A servo motor drives a greased gear room in a robot's casting, but its pilot doesn't fit the casting's bore. This plate joins the two and keeps the grease in.
- Datum: the casting's face, z toward the motor.
- Casting: bore 100 mm, at least 16 mm deep; four M12 threads on a 200 mm circle, at least 19 mm deep.
- Motor: flange 180 mm square, 226 mm over its corners and 18 mm thick; pilot 114.3 mm, 3 mm high; four M12 holes on the same circle.
- A gear collar of 50 mm turns in the middle. Its lip seal is 50 x 68 x 8 mm.
- The motor weighs 23.5 kg, may hang level, and gives 71 N m at peak.
- Grease must not pass the joint with the casting either.
- Each robot has three, so 900 a year are needed.

Every fit here is round and on one axis, so the plate is turned from C45 bar, then drilled. A round of 226 mm covers the motor's corners without any milling of the outline.

The spigot is 99.97 mm in diameter and 12 mm long, so it centres in the casting and stays clear of the bore's end. A groove 2 mm deep takes an O-ring of 2.5 mm cord, squeezed by 20%. On the other side a recess of 114.3 mm, 4 mm deep, takes the motor's 3 mm pilot without touching its end.

The lip seal enters a 68 mm seat over a 1.5 mm chamfer and rests on a 3 mm lip with a 54 mm hole, 2 mm clear of the collar all round.

At 16 mm thick, the plate keeps 12 mm under the pilot recess. M12 x 50 screws pass the motor's flange and the plate and reach 16 mm into the casting. At a radius of 100 mm, 71 N m is only 710 N shared by four of them.

The part in OpenSCAD (millimetres):

```openscad
// Large motor plate.

$fn = 240;

LEAD = 1;  // lead-in chamfers: of bores and spigots,
SEAL_LEAD = 1.5;  // and of the steps that a seal enters
PILOT_PLAY = 0.03;
CLEAR = 13.5;  // clearance hole of an M12 screw
eps = 0.01;

// AC servo motor; z = 0 is the plate's face around the spigot, the shaft points to -z
corner = 226;  // diameter over the corners
pilot = 114.3;
pcd = 200;

// its adapter plate
plate = 16;
spigot = 100;
seal = [50, 68, 8];  // shaft, outside, width

MOTOR_PILOT = 3;
SPIGOT_LENGTH = 12;
O_GROOVE_DEPTH = 2;
O_GROOVE_WIDTH = 3.4;
O_GROOVE_AT = 6;

// The corners of an O-ring groove in a round of that radius, from z = low to z = high or back.
function grooved(r, low, high) =
    [[r, low], [r - O_GROOVE_DEPTH, low], [r - O_GROOVE_DEPTH, high], [r, high]];

module motor_plate_profile() {
    r = (spigot - PILOT_PLAY) / 2;
    polygon(concat(
        [
            [0, plate],
            [corner / 2 - 1, plate], [corner / 2, plate - 1],
            [corner / 2, 0.5], [corner / 2 - 0.5, 0],
            [r, 0]
        ],
        grooved(r, O_GROOVE_WIDTH / 2 - O_GROOVE_AT, -O_GROOVE_WIDTH / 2 - O_GROOVE_AT),
        [
            [r, -SPIGOT_LENGTH + LEAD], [r - LEAD, -SPIGOT_LENGTH],
            [0, -SPIGOT_LENGTH]
        ]
    ));
}

// Motor pilot and seal seat
module motor_plate_bore() {
    lead = 0.5;
    pilot_floor = plate - MOTOR_PILOT - 1;
    seal_floor = 3 - SPIGOT_LENGTH;
    r_seal = seal[1] / 2;
    r_shaft = seal[0] / 2 + 2;
    rotate_extrude()
        polygon([
            [0, plate + eps],
            [pilot / 2 + lead, plate + eps],
            [pilot / 2 + lead, plate],
            [pilot / 2, plate - lead],
            [pilot / 2, pilot_floor],
            [r_seal + SEAL_LEAD, pilot_floor],
            [r_seal, pilot_floor - SEAL_LEAD],
            [r_seal, seal_floor],
            [r_shaft, seal_floor],
            [r_shaft, -SPIGOT_LENGTH - eps],
            [0, -SPIGOT_LENGTH - eps]
        ]);
}

// Motor screws
module motor_plate_bolts() {
    for (k = [0 : 3])
        rotate([0, 0, 45 + 90 * k])
            translate([pcd / 2, 0, -eps])
                cylinder(d = CLEAR, h = plate + 2 * eps);
}

difference() {
    rotate_extrude() motor_plate_profile();
    motor_plate_bore();
    motor_plate_bolts();
}
```
